On the end of a toy's gearbox we want a free mounting point that faces up, so that children can add pieces of their own. One per toy, 20,000 a year.

The datum lies on the gearbox's end face, on its centre line and 6 mm below its top. A groove there runs upward from 2.1 mm below the datum and is open at the top, 6 mm above the datum. It has a 3 mm mouth and a 4 mm channel in a wall 2.2 mm thick, with room behind. The new pin should fit standard grooves: 4 mm round, 3 mm mouth, centred 2.2 mm deep, some of them with a flat floor 2.9 mm deep. An arm swings past on one side, 8 mm from the centre line, so stay within that.

Nothing loads the piece in the standard model. It only has to bear being pushed on and pulled off by hand.

The piece turns a vertical face into an upward pin, so it is an L with a mushroom pin on each outer face. The short leg, 2 mm thick and 10 mm high, lies on the gearbox. The long leg reaches out 15 mm and has its pin in the middle, 7.5 mm from the gearbox.

At 15 mm wide it extends 7.5 mm from the centre line and passes the arm with 0.5 mm to spare. Its top face lies 5 mm above the datum, 1 mm below the gearbox's top, and only the new pin rises higher.

The long leg is 3.4 mm thick, to carry the pin that the child loads. Two pockets, 1.2 mm wide and 4 mm deep, are cored into one edge.

Both pins are 4.06 mm across and so tight by 0.06 mm. Acetal slides in dry and springs back. Two mould halves part through both pins, so their undercuts need no slides.

The part in CadQuery (millimetres):

```python
"""Angle block. An L with a pin on each outer face: its short leg lies on z = 0, its long leg stands at +x. The origin is the datum on the gearbox's end face; z points out of that face, and +x is up on the toy."""

import math
import cadquery as cq

GRID = 15
HALF = GRID / 2
GROOVE_AXIS = 2.2
PIN_D, PIN_NECK, PIN_H = 4.06, 2.9, 2.8  # the undercut holds the pin and friction its place; the moulds are cut steel-safe and tuned against gauges to 0.02
ANGLE_LEG, ANGLE_H, ANGLE_TOP = 2, 10, 3.4


def lobe(plane, d, neck, depth):
    """Section of a pin, below a face at y = 0."""
    r, n = d / 2, neck / 2
    shoulder = -GROOVE_AXIS + math.sqrt(r**2 - n**2)
    foot = math.sqrt(r**2 - (depth - GROOVE_AXIS) ** 2)
    return (
        cq.Workplane(plane)
        .moveTo(-n, 0)
        .lineTo(n, 0)
        .lineTo(n, shoulder)
        .threePointArc((r, -GROOVE_AXIS), (foot, -depth))
        .lineTo(-foot, -depth)
        .threePointArc((-r, -GROOVE_AXIS), (-n, shoulder))
        .close()
    )


def pin():
    """The mushroom pin, below a face at z = 0."""
    along_y = lobe("XZ", PIN_D, PIN_NECK, PIN_H).extrude(PIN_D, both=True)
    along_x = lobe("YZ", PIN_D, PIN_NECK, PIN_H).extrude(PIN_D, both=True)
    return along_y.intersect(along_x)


middle = (ANGLE_H - ANGLE_TOP) / 2

p = cq.Workplane("XY").box(ANGLE_H, GRID, ANGLE_LEG, centered=(True, True, False))
p = p.union(
    cq.Workplane("XY", origin=(middle, 0, 0)).box(ANGLE_TOP, GRID, GRID, centered=(True, True, False))
)
for bottom, top in ((1.5, 7), (8.5, 13.5)):
    p = p.cut(
        cq.Workplane("XY", origin=(middle, -HALF, bottom)).box(1.2, 4, top - bottom, centered=(True, False, False))
    )
p = p.union(pin())
p = p.union(pin().rotate((0, 0, 0), (0, 1, 0), -90).translate((ANGLE_H / 2, 0, HALF)))

result = p
```
